A stainless steel net frame hangs under an aluminium arm in sea water, and the two metals must not touch. The part wanted separates them on the frame's flat top. Taking the arm's centre as datum, the arm's end is 20 mm square. An aluminium bracket with a foot 20 mm long and 17 mm wide stands against its left side, another against its right, and a third behind it. M4 screws pass through the side brackets at 19 mm left and right, each clamping with about 1,000 N. Flanged nylon bushes in the frame's holes keep the screws, washers and nuts from touching the frame. The rear bracket only presses down when the net drags. One goes on each boat, 25 a year.

The job is electrical separation under steady pressure, so the part is a thin, hard film. A soft sheet would creep and let the screws go slack. PET takes up little water. Under one bracket foot the pressure is about 1,000 N / 340 mm² = 3 MPa, which it carries easily.

The film is 0.5 mm thick and laser-cut, so the outline costs nothing extra. It is a T. The bar is 64 x 20 mm and covers the arm and both side feet, with 2 mm to spare at each end. The stem is 20 mm wide and runs 32 mm back from the centre, 2 mm past the rear foot. That margin keeps the edges of the metals apart. At the front there is none: film, arm and frame end flush, so only the film's 0.5 mm thickness parts the metals there, and both edges must be free of burrs.

Two 4.5 mm holes, 38 mm apart, pass the screws and also locate the pad. All corners have a 2 mm radius, so the film doesn't tear from them.

The model, in OpenSCAD:

```openscad
// Band pad. Under the arm and its side brackets, with a tongue under the heel bracket.

$fn = 96;

PROFILE = 20;
HALF = PROFILE / 2;
BRACKET = 20;
M4_CLEAR = 4.5;
INLET_HOLES = 38;
BAND_PAD = [64, 20, 0.5];
BAND_PAD_R = 2;

module outline() {
    tongue = HALF + BRACKET + BAND_PAD_R;

    // Round the outer and inner corners alike
    offset(r = -BAND_PAD_R)
        offset(r = 2 * BAND_PAD_R)
            offset(delta = -BAND_PAD_R)
                union() {
                    square([BAND_PAD[0], BAND_PAD[1]], center = true);
                    translate([-PROFILE / 2, -tongue])
                        square([PROFILE, tongue]);
                }
}

module pad() {
    linear_extrude(height = BAND_PAD[2])
        difference() {
            outline();
            for (x = [-INLET_HOLES / 2, INLET_HOLES / 2])
                translate([x, 0])
                    circle(d = M4_CLEAR);
        }
}

pad();
```
